A gripper needs a clear 6 mm passage down its centre, and the piece that forms it must also clamp the piston to the cam. Depths run back from the guide's front face, all fully back; this piece then moves 5.3 forward. Sizes in mm.
- Push rod 5.94 slides inside and needs support near its tip, which stands 14.5 ahead and must stay the foremost point.
- End plate hole 8.1; cam bore 7.7.
- Cam thread M10 x 1, from its rear end at 34.8, 14.5 long.
- Piston web from 34.8 to 39.8, hole 10, O-ring 8 x 1; behind it a recess 18 across, 3 deep.
- Cap bore 8 from 42.8 to 51.5, U-cup from 44.3 to 46.7.
- Next obstacle at 55.
- Tightened to 5 N m from behind; 362 N pull.
- Coolant may run through; 1,000 a year.

Coolant in the bore and a seal on the tail suggest stainless steel, and 303 turns well. The piece is turned against the tailstock, drilled from both ends and reamed through to 6 mm, then polished.

The nose is 7.5 mm across and stands 9 mm proud. That supports the rod close to its tip, and even 5.3 mm further forward it stays 0.2 mm behind it.

Behind the nose come 11 mm of M10 x 1 thread, a 9.94 mm shank through the piston and a collar milled to a 12 mm hexagon, which a socket can reach in the recess. Tightening gives about 5 / (0.2 x 0.010) = 2,500 N. The smallest section this loads is under the O-ring, 8.4 mm outside and 6 inside: 27 mm², so 92 MPa.

The tail is 7.94 mm across and 11 mm long. Fully forward, its full diameter still reaches 0.5 mm behind the seal's groove. A 20° taper protects the seal when the tail enters.

The model, in FreeCAD:

```python
"""Tube. Origin: the nose's end. It is also the bolt that draws piston and cam together."""

import math

import FreeCAD as App
import Part
from FreeCAD import Vector

STROKE = 5.3  # of the piston: the jaws' stroke and the play of wedge and slides
RUN = 0.06  # play of a sliding fit, taken off the shaft
BREAK = 0.3  # small lead-in chamfer
EDGE = 0.2  # broken edge
GLAND_W = {1: 1.3, 1.5: 2}  # groove width by O-ring cord
SQUEEZE = 0.2  # of the O-rings, which all stand still
GUIDE_D, GUIDE_L = 62, 15
CAM_Z = 7.2
WALL = 10
SEAL_LEAD = (0.4, 1.1)  # 20 degree lead-in for a seal: radial, axial
PISTON_L = 12.5
SOCKET_DEPTH = 4.5
COLLAR_L = 3
NOSE_D, NOSE_OUT, PASSAGE = 7.5, 9, 6  # the passage is 6 H10
TUBE_THREAD, TUBE_THREAD_L, RELIEF_D, RELIEF_L = 10, 11, 8.5, 2
COLLAR_AF, COLLAR_D, COLLAR_T, TAIL_D, TAIL_L = 12, 13.5, 2.8, 8, 11
TUBE_GASKET, TUBE_GASKET_Z = (8, 1), 2  # from the shank's front
CAP_SEAT = WALL + STROKE + PISTON_L  # in the body
PISTON_Z = GUIDE_L + WALL + STROKE
CAP_Z = GUIDE_L + CAP_SEAT
CAM_L = PISTON_Z + SOCKET_DEPTH - CAM_Z
SHANK_Z = NOSE_OUT + CAM_Z + CAM_L  # on the tube
COLLAR_Z = NOSE_OUT + CAP_Z - COLLAR_L  # on the tube
TUBE_L = COLLAR_Z + COLLAR_T + TAIL_L


def half_section(*outline):
    """The half section of a turned piece from its corners, as (diameter, z)."""
    points = [Vector(0, d / 2, z) for d, z in outline]
    return Part.Face(Part.makePolygon(points + points[:1]))


def gland(sealed, ring, z, inside=False):
    """An O-ring's groove as (root diameter, front, width); sealed is the diameter that the ring bears on."""
    room = ring[1] * (1 - SQUEEZE)
    return round(sealed + (2 * room if inside else -2 * room), 1), z, GLAND_W[ring[1]]


def outer_groove(d, z, width):
    section = half_section((d, -z), (GUIDE_D, -z), (GUIDE_D, -z - width), (d, -z - width))
    return section.revolve(Vector(0, 0, 0), Vector(0, 0, 1), 360)


TUBE_GLAND = gland(TUBE_THREAD, TUBE_GASKET, SHANK_Z + TUBE_GASKET_Z)

shank, tail = TUBE_THREAD - RUN, TAIL_D - RUN
start, relief = SHANK_Z - RELIEF_L - TUBE_THREAD_L, SHANK_Z - RELIEF_L
run_in = (TUBE_THREAD - RELIEF_D) / 2
radial, axial = SEAL_LEAD
tube = half_section(
    (PASSAGE, 0), (NOSE_D - 2 * EDGE, 0), (NOSE_D, -EDGE), (NOSE_D, -start), (RELIEF_D, -start), (TUBE_THREAD, -start - run_in),
    (TUBE_THREAD, -relief), (RELIEF_D, -relief), (RELIEF_D, -SHANK_Z), (shank, -SHANK_Z), (shank, -COLLAR_Z),
    (COLLAR_D, -COLLAR_Z), (COLLAR_D, -COLLAR_Z - COLLAR_T), (tail, -COLLAR_Z - COLLAR_T), (tail, axial - TUBE_L), (tail - 2 * radial, -TUBE_L),
    (PASSAGE + 2 * BREAK, -TUBE_L), (PASSAGE, BREAK - TUBE_L)).revolve(Vector(0, 0, 0), Vector(0, 0, 1), 360)
tube = tube.cut(outer_groove(*TUBE_GLAND))

# hexagon for a socket
corner = COLLAR_AF / 2 / math.cos(math.radians(30))
base = -COLLAR_Z - COLLAR_T
points = [Vector(corner * math.cos(math.radians(60 * i)), corner * math.sin(math.radians(60 * i)), base) for i in range(6)]
hexagon = Part.Face(Part.makePolygon(points + points[:1])).extrude(Vector(0, 0, COLLAR_T))
tube = tube.cut(Part.makeCylinder(COLLAR_D, COLLAR_T, Vector(0, 0, base)).cut(hexagon))

result = tube
Part.show(result)
```
